A gloved wearer changes the battery in a lumbar box by feel. The cradle must guide it onto its connector and hold it over the circuit boards. Heights are from the box's inside floor, (x, y) from its centre, in mm. When worn, the box opens to the rear: its floor stands upright, and y points up.

- Box inside: 214 × 89, corner radius 8.
- Battery: 196 × 74 × 36, corner radius 4.5, 1.02 kg, centred at (0, −3.5), underside at 30.1, with a pull ribbon 20 × 1 round its middle.
- Connector at (81, 28): its nose, 14 × 5.6, passes 7 up into the battery; its shoulder lies 3.7 below the underside; two M3 screws from above at ± 12 in x.
- Fixing: M3 standoffs, 4.2 across and 3 high, at (± 101.5, −6) and (± 101.5, 16).
- Board plugs reach 22.1, and their wires need the room above.
- Lid: underside at 68.3, with two foam pads that press the battery down.
- −40 to 70 °C, with jolts from walking.
- 50 a year.

Blind insertion settles the shape: a tray whose mouth catches the pack before the connector does. Over its top 8 mm the opening flares by 2.6 a side, down to a fit with 0.3 of play, and 1.2 more at the end away from the connector. The walls are 3.3 thick below the flare and stand 22.5 above the battery's underside.

The cold asks for that 1.2. Sintered PA12 shrinks by about 0.11 mm per metre and degree: from 20 to −40 °C the 197.8 opening loses 1.3 and the pack only some 0.2. With 0.3 at both ends, the 0.6 of play would fall 0.5 short, and the pack would jam from about −13 °C down. The 1.8 end to end covers this 1.1 and the 0.6 of sintering's 0.3 %.

The pack can thus lie 1.5 off the connector, away from its nearer end; heat adds 0.84 at 70 °C and sintering 0.54, 2.9 in all. The battery's designer is asked for a 3 mm flare at the mouth of its socket, on the side toward the pack's nearer end; without it the nose can land beside the socket. Once in, the nose also keeps the pack from sliding into the spare length.

Flare, legs and connector seat make one piece in sintered PA12, which needs no mould at 50 a year.

The pack rests on a ledge 10 wide and 1.5 thick at each end, where the lid's pads keep it; its weight, when worn, lies on the lower long wall. Between the ledges the floor is open for the wires over the plugs. A 3.7 mm bridge in one corner carries the connector, with its screw heads sunk 1.2 below the pack.

Four legs, 9.6 across, stand on the floor over the standoffs. Their screws go down 6.2 mm bores, which open toward the pack where they pass it. Grooves in the long walls give the ribbon room.

The part in CadQuery (millimetres):

```python
"""Battery cradle. z = 0 is the outside of the box's floor, 2 below its inside."""

import math
import cadquery as cq

SIDES = (-1, 1)
CLEAR = {2: 2.4, 3: 3.4, 4: 4.5, 5: 5.5}
SUNK_HEAD = {3: 6.72, 4: 8.96}
SPACER_L = 3
BOX_SIZE = (220, 93, 69)
BOX_FLOOR = 2
STANDOFF_HOLE = 4.2
GASKET_GAP = 1.3
LID_Z = BOX_SIZE[2] + GASKET_GAP
BATTERY_SIZE = (196, 74, 36)
BATTERY_Y = -3.5
BATTERY_GAP = 2.2
BATTERY_Z = LID_Z - BATTERY_GAP - BATTERY_SIZE[2]  # this leaves 8 over the mated plugs, for their wires to turn in
CRADLE_T, CRADLE_H, CRADLE_PLAY, CRADLE_FLARE, RIBBON_W, RIBBON_T = 1.5, 24, 0.3, 2.6, 20, 1
CRADLE_COLD = 1.2  # more play at the end away from the connector, as the cradle shrinks more than the pack in the cold
DOCK_AT = (81, 28)
DOCK_NOSE = (14, 5.6, 7)
DOCK_PLAY = 0.3
DOCK_BRIDGE = (36, 13, 3.7)
DOCK_SCREWS, DOCK_SINK = [(s * 12, 0) for s in SIDES], 1.2  # their heads lie so far under the pack
CRADLE_LEGS, CRADLE_BORE = [(s * 101.5, y) for s in SIDES for y in (-6, 16)], 6.2


def on_plane(z, at=(0, 0)):
    return cq.Workplane("XY", origin=(*at, z))


def rounded(length, width, radius):
    return cq.Sketch().rect(length, width).vertices().fillet(radius)


length, high, wall = BATTERY_SIZE[0] + 2 * CRADLE_PLAY + CRADLE_COLD, BATTERY_SIZE[1] + 2 * CRADLE_PLAY, CRADLE_FLARE + 0.7
middle, top = (-CRADLE_COLD / 2, BATTERY_Y), BATTERY_Z - CRADLE_T + CRADLE_H

body = (
    on_plane(BATTERY_Z - CRADLE_T, middle)
    .placeSketch(rounded(length + 2 * wall, high + 2 * wall, 4.5 + wall))
    .extrude(CRADLE_H)
)
legs = on_plane(BOX_FLOOR).pushPoints(CRADLE_LEGS).circle(4.8).extrude(top - BOX_FLOOR)
pocket = on_plane(BATTERY_Z, middle).placeSketch(rounded(length, high, 4.5)).extrude(CRADLE_H)

# the mouth leads the pack in
mouth = (
    on_plane(top - 8, middle)
    .placeSketch(
        rounded(length, high, 4.5),
        rounded(length + 2 * CRADLE_FLARE, high + 2 * CRADLE_FLARE, 4.5 + CRADLE_FLARE).moved(
            cq.Location(cq.Vector(0, 0, 8))
        ),
    )
    .loft()
)

# the wires over the boards' plugs turn in this
window = on_plane(0, middle).placeSketch(rounded(length - 20, high, 4.5)).extrude(top)
ribbon = on_plane(0, middle).rect(RIBBON_W + 4, high + 2 * RIBBON_T + 0.4).extrude(top)

slots = (
    cq.Workplane("XZ")
    .pushPoints([(s * 50, BATTERY_Z + 7.5) for s in SIDES])
    .slot2D(64, 10)
    .extrude(BOX_SIZE[1], both=True)
)
body = body.union(legs).cut(pocket).cut(mouth).cut(window).cut(ribbon).cut(slots)

bridge = on_plane(BATTERY_Z, DOCK_AT).rect(*DOCK_BRIDGE[:2]).extrude(-DOCK_BRIDGE[2])
nose_x, nose_y, nose_z = (v + 2 * DOCK_PLAY for v in DOCK_NOSE)
nose = on_plane(BATTERY_Z, DOCK_AT).rect(nose_x, nose_y).extrude(-nose_z)
body = (
    body.union(bridge)
    .cut(nose)
    .copyWorkplane(on_plane(BATTERY_Z, DOCK_AT))
    .pushPoints(DOCK_SCREWS)
    .hole(SUNK_HEAD[3], DOCK_SINK)
    .copyWorkplane(on_plane(BATTERY_Z - DOCK_SINK, DOCK_AT))
    .pushPoints(DOCK_SCREWS)
    .cskHole(CLEAR[3], SUNK_HEAD[3], 90, depth=DOCK_BRIDGE[2])
)

body = (
    body.copyWorkplane(on_plane(top))
    .pushPoints(CRADLE_LEGS)
    .cboreHole(CLEAR[3], CRADLE_BORE, top - BOX_FLOOR - 2 * SPACER_L)
)

# beside the pack the screws' bores are open
openings = (
    on_plane(BATTERY_Z)
    .pushPoints([(math.copysign(abs(x) - CRADLE_BORE / 2, x), y) for x, y in CRADLE_LEGS])
    .rect(CRADLE_BORE, CRADLE_BORE)
    .extrude(CRADLE_H)
)
standoffs = on_plane(BOX_FLOOR).pushPoints(CRADLE_LEGS).circle(STANDOFF_HOLE / 2 + 0.2).extrude(SPACER_L + 0.1)

result = body.cut(openings).cut(standoffs)
```
